Two of these walls close the long sides of a drive box and carry its upper deck, with three drives on it: about 2 kg in all. Ten a year, and one pattern should do for left and right.

Take the rear edge at mid-height as datum. The box is 160 long behind its front wall and 97 high. Floor and roof are 3 thick and flush with the wall's edges. Each has six tabs, 15 long, at 25 pitch about x = 80, that reach through to the wall's outer face. The drives' bases touch the wall inside, with M3 threads at x = 12.5 and 147.5, 39.5 above and below the datum. Those bases are set by the decks, so the threads may lie a little off lengthwise. The box travels on a feed stage, so weight counts.

The wall only has to stand upright, carry 2 kg with its twin and accept tabs. I cut it by laser from 3 mm 304 sheet, 160 × 97, with no second operation.

Six notches, 15.5 long and 3 deep, run along both the top and the bottom edge. The tabs rest in them, so the deck's weight goes straight into the sheet and not through screws. Everything is symmetrical about mid-height, so the same piece turned over fits the other side.

The four screw places are slots, 8 × 3.4, lying lengthwise, which take up the difference between bases and wall. Four windows with round ends, 59 × 15, save about 80 g a wall. Two slots, 13 × 3.4, lie at mid-height.

CAD program (FreeCAD, mm):

```python
"""Side wall, lying flat with its outer face up: x runs forward from the rear edge, and the height runs along y, from mid-height."""

import FreeCAD as App
import Part
from FreeCAD import Vector

CLEAR = {2.5: 2.9, 3: 3.4, 4: 4.5, 5: 5.5}
SLIDE_L = 160
SIDE_X = (12.5, 147.5)
SIDE_Z = 6
SHEET, TAB_PLAY = 3, 0.5
BOX_H = 97
INNER_H = BOX_H - 2 * SHEET
SIDE_TAB, SIDE_TAB_PITCH, SIDE_TABS = 15, 25, 6
SLOT_L = 8
WINDOW_L, WINDOW_H, WINDOW_X, WINDOW_Z = 59, 15, (49, 121), 12.5
MID_SLOT_L = 13
SCREW_ROW_Z = INNER_H / 2 - SIDE_Z


def slot(x, y, length, width):
    """A round-ended slot along x, centred on (x, y), through the sheet."""
    r = width / 2
    a = length / 2 - r
    edges = [
        Part.LineSegment(Vector(x - a, y - r, 0), Vector(x + a, y - r, 0)),
        Part.Arc(Vector(x + a, y - r, 0), Vector(x + a + r, y, 0), Vector(x + a, y + r, 0)),
        Part.LineSegment(Vector(x + a, y + r, 0), Vector(x - a, y + r, 0)),
        Part.Arc(Vector(x - a, y + r, 0), Vector(x - a - r, y, 0), Vector(x - a, y - r, 0)),
    ]
    wire = Part.Wire([e.toShape() for e in edges])
    return Part.Face(wire).extrude(Vector(0, 0, SHEET))


def side_wall():
    wall = Part.makeBox(SLIDE_L, BOX_H, SHEET, Vector(0, -BOX_H / 2, 0))
    cuts = []
    notch_l = SIDE_TAB + TAB_PLAY
    for i in range(SIDE_TABS):
        x = SLIDE_L / 2 + (i - (SIDE_TABS - 1) / 2) * SIDE_TAB_PITCH
        for y in (-BOX_H / 2, BOX_H / 2):
            cuts.append(Part.makeBox(notch_l, 2 * SHEET, SHEET, Vector(x - notch_l / 2, y - SHEET, 0)))
    cuts += [slot(x, z, WINDOW_L, WINDOW_H) for x in WINDOW_X for z in (-WINDOW_Z, WINDOW_Z)]
    cuts += [slot(x, z, SLOT_L, CLEAR[3]) for x in SIDE_X for z in (-SCREW_ROW_Z, SCREW_ROW_Z)]
    cuts += [slot(x, 0, MID_SLOT_L, CLEAR[3]) for x in SIDE_X]
    return wall.cut(cuts)


result = side_wall()
Part.show(result)
```
